Two planetary stages of a gearmotor run inside one internal gear, which is also the middle of the case; 2,000 are needed a year. Take z = 0 at its front face and z = 65 at its rear face. Three planets a stage orbit at 30 mm radius, each with 30 teeth, module 1, 20 degrees; they run at z = 11 to 33 and 49 to 61, are thinned by 0.03 and 0.04 mm, and want about 0.10 mm of backlash here. A 120 mm housing meets each face with a spigot 93.94 across and 3 long. On a 105 mm circle, eight M6 screws enter the front 11 mm deep, from 22.5 degrees on, and four enter the rear likewise from 45 degrees. A 4 mm dowel reaches 6 mm in at 0 degrees in front and 180 degrees behind. The front joint passes 281 N m at peak; the teeth run in grease.

The planets of both stages have the same tooth count, module and orbit, so one set of 90 teeth can serve them. I turn the blank from 42CrMo4, 120 mm across to match the housings, and broach the teeth straight through. The recesses for the spigots are 94 mm across, larger than the 92.5 mm tooth roots, so the broach enters and leaves in clear space. They are 3.5 mm deep, so the 3 mm spigots never touch bottom and the outer faces seat.

Each tooth is thinned by 0.07 mm, which with the planets' own thinning gives 0.10 and 0.11 mm of backlash. The planets' tips reach 46 mm radius and the roots lie at 46.25. The M6 threads are 14 mm deep for 11 mm of screw, and leave 3.25 mm of steel to the tooth roots. The dowel holes are 8 mm deep and reamed 0.01 under size, so the dowels stay in this part. The outside is blackened against rust.

CAD program (CadQuery, mm):

```python
"""Ring gear."""

import math
import cadquery as cq

SEAT = 0.01  # an m6 pin over its size
LEAD = 0.5  # lead-in chamfer
EDGE = 0.3  # broken edge
DRILL_POINT = 140
PITCH = {3: 0.5, 4: 0.7, 5: 0.8, 6: 1, 10: 1.5, 12: 1.5}  # ISO metric; the pitch for M12 is a fine one
BARREL_D = 120
RING_L = 65
CASE_CIRCLE, CASE_SCREW, FRONT_SCREWS = 105, 6, 8
SPIGOT_D = 94
SPIGOT_L = 3
DOWEL_D = 4
DOWEL_DEPTH = 8
DOWEL_HOLE = DOWEL_D - SEAT  # in the ring gear; the dowel is a bought size, so its hole is reamed under
MODULE, PRESSURE_ANGLE = 1, 20
RING_THIN = 0.07
SUN_TEETH = 30
PLANET_TEETH = 30
RING_TEETH = SUN_TEETH + 2 * PLANET_TEETH
RING_BORE, RING_ROOT = 88.4, MODULE * (RING_TEETH + 2.5)
RING_THREAD = 14
RING_OUTSIDE = [(BARREL_D, 0, EDGE), (BARREL_D, RING_L, EDGE)]
RING_INSIDE = [
    (SPIGOT_D, 0, LEAD), (SPIGOT_D, SPIGOT_L + LEAD), (RING_BORE, SPIGOT_L + LEAD, LEAD),
    (RING_BORE, RING_L - SPIGOT_L - LEAD, LEAD), (SPIGOT_D, RING_L - SPIGOT_L - LEAD), (SPIGOT_D, RING_L, LEAD)]


def polar(radius, angle):
    return radius * math.cos(math.radians(angle)), radius * math.sin(math.radians(angle))


def circle_of(diameter, count, first=0):
    return [polar(diameter / 2, first + 360 * k / count) for k in range(count)]


FRONT_HOLES = circle_of(CASE_CIRCLE, FRONT_SCREWS, 180 / FRONT_SCREWS)
REAR_HOLES = circle_of(CASE_CIRCLE, 4, 45)
FRONT_DOWEL, REAR_DOWEL = circle_of(CASE_CIRCLE, 2)


def chamfered(points):
    """The corners of a closed (diameter, z) outline, each chamfered one as two."""
    corners = []
    for before, (d, z, *size), after in zip(points[-1:] + points, points, points[1:] + points[:1]):
        for other in (before, after) if size else ():
            share = size[0] / math.hypot((other[0] - d) / 2, other[1] - z)
            corners.append((d + (other[0] - d) * share, z + (other[1] - z) * share))
        corners += [] if size else [(d, z)]
    return corners


def turned(outside, inside):
    """A turned piece: its half section, revolved about Z."""
    corners = chamfered(outside + inside[::-1])
    return (
        cq.Workplane("XZ")
        .polyline([(d / 2, z) for d, z in corners])
        .close()
        .revolve(360, (0, 0, 0), (0, 1, 0))
    )


def drill_depth(size, thread):
    return thread + 3 * PITCH[size]


def blind_hole(d, depth, thread=None, way=-1):
    """A drilled hole from z = 0 along way; with thread = (size, length), its mouth is tapped."""
    point = d / 2 / math.tan(math.radians(DRILL_POINT / 2))
    steps = [(thread[0], 0), (thread[0], thread[1]), (d, thread[1])] if thread else [(d, 0)]
    return turned([(w, way * z) for w, z in steps + [(d, depth)]], [(0, 0), (0, way * (depth + point))])


def tapped_hole(size, length, way=-1):
    return blind_hole(size - PITCH[size], drill_depth(size, length), (size, length), way)


def flank(teeth, module, radius, thin):
    """Half the angle that an involute tooth spans at a radius."""
    pitch, alpha = module * teeth / 2, math.radians(PRESSURE_ANGLE)
    here = math.acos(min(1, pitch * math.cos(alpha) / radius))
    return math.degrees((math.pi * module / 2 - thin) / (2 * pitch) + math.tan(alpha) - alpha - math.tan(here) + here)


def gear_shape(teeth, module, tip, root, thin):
    """Involute teeth, one of them on +X; roots under the base circle are rounded. A negative thin gives the room for inner teeth."""
    low = max(root, module * teeth * math.cos(math.radians(PRESSURE_ANGLE))) / 2
    radii, step = (low, (2 * low + tip / 2) / 3, tip / 2), 360 / teeth
    spans = [flank(teeth, module, r, thin) for r in radii]
    shape = cq.Workplane("XY").moveTo(*polar(low, -spans[0]))
    for k in range(teeth):
        mid = k * step
        rise, fall = ([polar(r, mid + side * a) for r, a in zip(radii, spans)] for side in (-1, 1))
        shape = (
            shape.threePointArc(rise[1], rise[2])
            .threePointArc(polar(tip / 2, mid), fall[2])
            .threePointArc(fall[1], fall[0])
            .threePointArc(polar(root / 2, mid + step / 2), polar(low, mid + step - spans[0]))
        )
    return shape.close()


RING_FORM = (RING_TEETH, MODULE, RING_ROOT, RING_BORE - 0.2, -RING_THIN)

ring = turned(RING_OUTSIDE, RING_INSIDE).cut(gear_shape(*RING_FORM).extrude(RING_L))
for holes, dowel, z, way in ((FRONT_HOLES, FRONT_DOWEL, 0, 1), (REAR_HOLES, REAR_DOWEL, RING_L, -1)):
    screw_hole = tapped_hole(CASE_SCREW, RING_THREAD, way)
    for x, y in holes:
        ring = ring.cut(screw_hole.translate((x, y, z)))
    ring = ring.cut(blind_hole(DOWEL_HOLE, DOWEL_DEPTH, way=way).translate((*dowel, z)))

result = ring
```
